Film vapour at 0.1 bar must leave evenly all round a spinning 25 mm nozzle, aimed inward at its jet, and this fixed ring, 150 a year, spreads it; x, y (back) and z are from the nozzle's tip. A bronze liner, 29 mm outside but tapering below z 3.4 to 27.6 mm at its foot, fills the bore from z 1.5 and has a 32.58 mm head at z 21 to 25 to be gripped, while above it the spindle widens from 25.5 mm at z 21.2 to 36 mm at z 32. Four M10 × 1 fittings, 19 mm across, seat 24 mm from the axis at z 21.2, at 45° to x and y, leaning 40° outward; a flat strut lies against the plane x 22 with an M5 screw at y −42.5, z 16.5 and 3 mm dowels at (−47, 21) and (−38, 12), standing 5 mm proud, and the jet's heat is close.

Even flow needs a channel much wider than its outlet. The channel is 3 × 9 mm, and each of the four ports feeds it both ways, so 8 × 27 = 216 mm² supplies a 0.7 mm slot of about 65 mm². The slot lies between ring and liner and leans 20° inward at its mouth.

The outside is a double cone, 54 mm at its waist, with a lobe under each fitting and a lug out to the strut. Milling that from a block would waste most of it, so the ring is investment cast in A356, which is light at the end of a long strut and stands the heat. It is cast solid. Bore, channel, seats and ports are then machined, since those surfaces set the slot and must seal, and so are the lug's face at x 22 and its holes, which centre the ring on the nozzle.

The ports' drillings break straight into the channel. One dowel hole is round and the other a slot pointing at it. The upper bore stays about 1 mm clear of the widening spindle.

The part in CadQuery (millimetres):

```python
"""Tip ring."""

import math
import cadquery as cq

LEAD = 0.5  # lead-in chamfer
FINE = 1  # pitch of the fine threads
DOWEL_SLACK, DOWEL_PLAY = 0.8, 0.02  # the slot for a second dowel is so much longer than wide, and so much wider than the dowel
STRUT_X = 22
STRUT_T = 5
STRUT_Y = -42.5
STRUT_W = 15
STRUT_Z = 9
CROSS_PIN = 3
CROSS_PIN_L = 10
LUG_PINS = [(-47, 21), (-38, 12)]
CROSS_PIN_DEPTH = CROSS_PIN_L - STRUT_T + LEAD
RING_Z, RING_WAIST_Z, RING_TOP, RING_FOOT_D, RING_D, RING_TOP_D = 1.5, 18.5, 27, 31, 54, 36
LINER_D = 29
LINER_HEAD_D = 32.5
LINER_SEAT_Z = 21
SLOT_W, SLOT_LEAN = 0.7, 20  # the channel's only outlet leans toward the jet
CHANNEL_D, CHANNEL_Z, CHANNEL_H = 35, 10, 9
PORT_R, PORT_Z, PORT_TILT, PORT_ANGLES = 24, 21.2, 40, (45, 135, 225, 315)
PORT_THREAD, PORT_SPOT, PORT_TAP, PORT_DEPTH = 10, 20, 7.5, 9.5
LOBE_R, LOBE_D, LOBE_Z = 21, 20, 7
LUG_X, LUG_TOP, LUG_SCREW_Z, LUG_ROOT_Y, LUG_FILLET = 6.5, 24, 16.5, -14, 0.8
FITTING_L = 19.5
SLOT_Z = RING_Z + round(SLOT_W / math.tan(math.radians(SLOT_LEAN)), 1)
RING_IN = [(LINER_D / 2, RING_Z), (LINER_D / 2 + SLOT_W, SLOT_Z), (LINER_D / 2 + SLOT_W, CHANNEL_Z), (CHANNEL_D / 2, CHANNEL_Z), (CHANNEL_D / 2, CHANNEL_Z + CHANNEL_H),
           (LINER_D / 2 + SLOT_W, CHANNEL_Z + CHANNEL_H), (LINER_D / 2 + SLOT_W, LINER_SEAT_Z), (LINER_HEAD_D / 2, LINER_SEAT_Z), (LINER_HEAD_D / 2, RING_TOP - 1), (LINER_HEAD_D / 2 + LEAD, RING_TOP)]


def turned(outside):
    """The solid turned about Z from an outline of (radius, height) points."""
    corners = [(0, outside[0][1]), *outside, (0, outside[-1][1])]
    return cq.Workplane("XZ").polyline(corners).close().revolve(360, (0, 0, 0), (0, 1, 0))


def ream(body, point, d, depth):
    """A blind dowel hole with its core hole."""
    return body.pushPoints([point]).hole(d, depth).pushPoints([point]).hole(d - 0.2, depth + 1)


def dowel_slot(body, d, pins, depth):
    """Round the second of two dowels, in line with the first: it clocks the piece whatever their distance comes to."""
    (u0, v0), (u1, v1) = pins
    width = d + DOWEL_PLAY
    angle = math.degrees(math.atan2(v1 - v0, u1 - u0))
    return body.pushPoints([(u1, v1)]).slot2D(DOWEL_SLACK + width, width, angle).cutBlind(-depth)


def ring_casting():
    """The tip ring as cast, its origin at the nozzle's tip."""
    front, back = STRUT_Y - STRUT_W / 2, STRUT_Y + STRUT_W / 2
    ring = turned([(RING_FOOT_D / 2, RING_Z), (RING_D / 2, RING_WAIST_Z), (RING_TOP_D / 2, RING_TOP)])
    lobe = (
        turned([(1.5, LOBE_Z), (LOBE_D / 2, RING_WAIST_Z), (LOBE_D / 2 - 6, RING_WAIST_Z + 7)])
        .rotate((0, 0, 0), (0, 0, 1), 180)
        .translate((LOBE_R, 0, 0))
    )
    for angle in PORT_ANGLES:
        ring = ring.union(lobe.rotate((0, 0, 0), (0, 0, 1), angle))
    lug = (
        cq.Workplane("YZ", origin=(LUG_X, 0, 0))
        .polyline([(front, STRUT_Z), (LUG_ROOT_Y, STRUT_Z), (LUG_ROOT_Y, RING_WAIST_Z), (back + 8, RING_WAIST_Z), (back - 3, LUG_TOP), (front, LUG_TOP)])
        .close()
        .extrude(STRUT_X - LUG_X)
    )
    ring = ring.union(lug)
    under = ring.edges("%CIRCLE").filter(lambda e: abs(e.Center().z - STRUT_Z) < 0.1)
    beside = ring.edges("%HYPERBOLA").filter(lambda e: 0 <= e.Center().x <= LUG_X + 0.1).sort(lambda e: e.Center().z)[0]
    return ring.newObject([*under.vals(), beside.val()]).fillet(LUG_FILLET)


ring = ring_casting().cut(turned(RING_IN))

port = (
    turned([(PORT_THREAD / 2 - FINE / 2, -PORT_DEPTH), (PORT_THREAD / 2 - FINE / 2, -PORT_TAP), (PORT_THREAD / 2, -PORT_TAP),
            (PORT_THREAD / 2, 0), (PORT_SPOT / 2, 0), (PORT_SPOT / 2, FITTING_L)])
    .rotate((0, 0, 0), (0, 1, 0), PORT_TILT)
    .translate((PORT_R, 0, PORT_Z))
)
for angle in PORT_ANGLES:
    ring = ring.cut(port.rotate((0, 0, 0), (0, 0, 1), angle))

ring = (
    ring.copyWorkplane(cq.Workplane("YZ", origin=(STRUT_X, 0, 0)))
    .pushPoints([(STRUT_Y, LUG_SCREW_Z)])
    .hole(5, STRUT_X - LUG_X)
)
ring = ream(ring, LUG_PINS[0], CROSS_PIN, CROSS_PIN_DEPTH)
ring = dowel_slot(ring, CROSS_PIN, LUG_PINS, CROSS_PIN_DEPTH)

result = ring
```
